One wheel design serves three compound gears in a small servo, so we need 300,000 a year.
- Driven at 3.875:1 by an 8-tooth pinion: module 0.3, 20 degrees, shift +0.45, tip diameter 3.22 mm, centres 5.85 mm.
- Fixed for good on the turned-down end of another 8-tooth pinion: roots 1.92 mm across, tips 2.5, teeth about 0.55 thick. That pinion runs on a pin with 0.03 mm play, which the joint must not close.
- Worst place: 41 mN m at stall. Fastest place: 5,000 rpm.
- The next wheel's underside is 1.35 mm above this one's; the case leaves 10.15 mm across.
- The servo flies, so grams count.

At the worst place the tooth force is 41 / 4.65 = 8.8 N. On a 1.0 mm face, with teeth 0.71 high and 0.43 thick at the root, that bends them to about 200 MPa. Plastic would strip; 7075-T6 holds with a wide margin and weighs a third of brass.

The ratio gives 31 teeth, and a shift of -0.45 keeps the centres. Tips of 9.7 mm clear the case by 0.2 a side. A 1.0 mm face leaves 0.35 to the next wheel. Being flat, the wheels are blanked from sheet, broached, and hobbed in stacks.

The hole has eight grooves, 0.52 wide, that grip the pinion's teeth on their flanks, 0.03 tight. The 2.1 mm bore clears their roots and the 2.6 mm groove bottoms clear their tips. The flanks carry the torque, and nothing squeezes the pinion's bore.

The model, in CadQuery:

```python
"""Wheel."""

import math
import cadquery as cq

MODULE = 0.3
PINION_TEETH, WHEEL_TEETH, SHIFT = 8, 31, 0.45
BACKLASH, WHEEL_BACKLASH = 0.01, 0.03  # by how much teeth are thinned: more on the three fast wheels, whose lash hardly reaches the horn
WHEEL_D = 9.7
WHEEL_FACE = 1.0
WHEEL_BORE = 2.1
GROOVE_W = 0.52
GROOVE_D = 2.6


def polar(radius, degrees):
    return radius * math.cos(math.radians(degrees)), radius * math.sin(math.radians(degrees))


def tooth_outline(teeth, shift, tip_d, backlash=BACKLASH):
    """Involute teeth of 20 degrees, with one tooth on +x."""
    angle = math.radians(20)
    base = MODULE * teeth / 2 * math.cos(angle)
    tip, root = tip_d / 2, MODULE * (teeth / 2 - 1.25 + shift)
    flank = (base + tip) / 2

    def half(radius):
        roll = math.acos(min(base / radius, 1))
        thick = (math.pi / 2 + 2 * shift * math.tan(angle) - backlash / MODULE) / teeth
        return math.degrees(thick + math.tan(angle) - angle - math.tan(roll) + roll)

    pitch = 360 / teeth
    outline = cq.Workplane("XY").moveTo(*polar(root, -half(base)))
    for middle in (k * pitch for k in range(teeth)):
        outline = (
            outline.lineTo(*polar(base, middle - half(base)))
            .threePointArc(polar(flank, middle - half(flank)), polar(tip, middle - half(tip)))
            .threePointArc(polar(tip, middle), polar(tip, middle + half(tip)))
            .threePointArc(polar(flank, middle + half(flank)), polar(base, middle + half(base)))
            .lineTo(*polar(root, middle + half(base)))
            .threePointArc(polar(root, middle + pitch / 2), polar(root, middle + pitch - half(base)))
        )
    return outline.close()


def wheel_hole():
    """A round hole with a groove for each of the pinion's stubs."""
    hole = cq.Workplane("XY").circle(WHEEL_BORE / 2).extrude(WHEEL_FACE)
    groove = cq.Workplane("XY").rect(GROOVE_D / 2, GROOVE_W, centered=(False, True)).extrude(WHEEL_FACE)
    for k in range(PINION_TEETH):
        hole = hole.union(groove.rotate((0, 0, 0), (0, 0, 1), k * 360 / PINION_TEETH))
    return hole


wheel = (
    tooth_outline(WHEEL_TEETH, -SHIFT, WHEEL_D, WHEEL_BACKLASH)
    .extrude(WHEEL_FACE)
    .cut(wheel_hole())
)

result = wheel
```
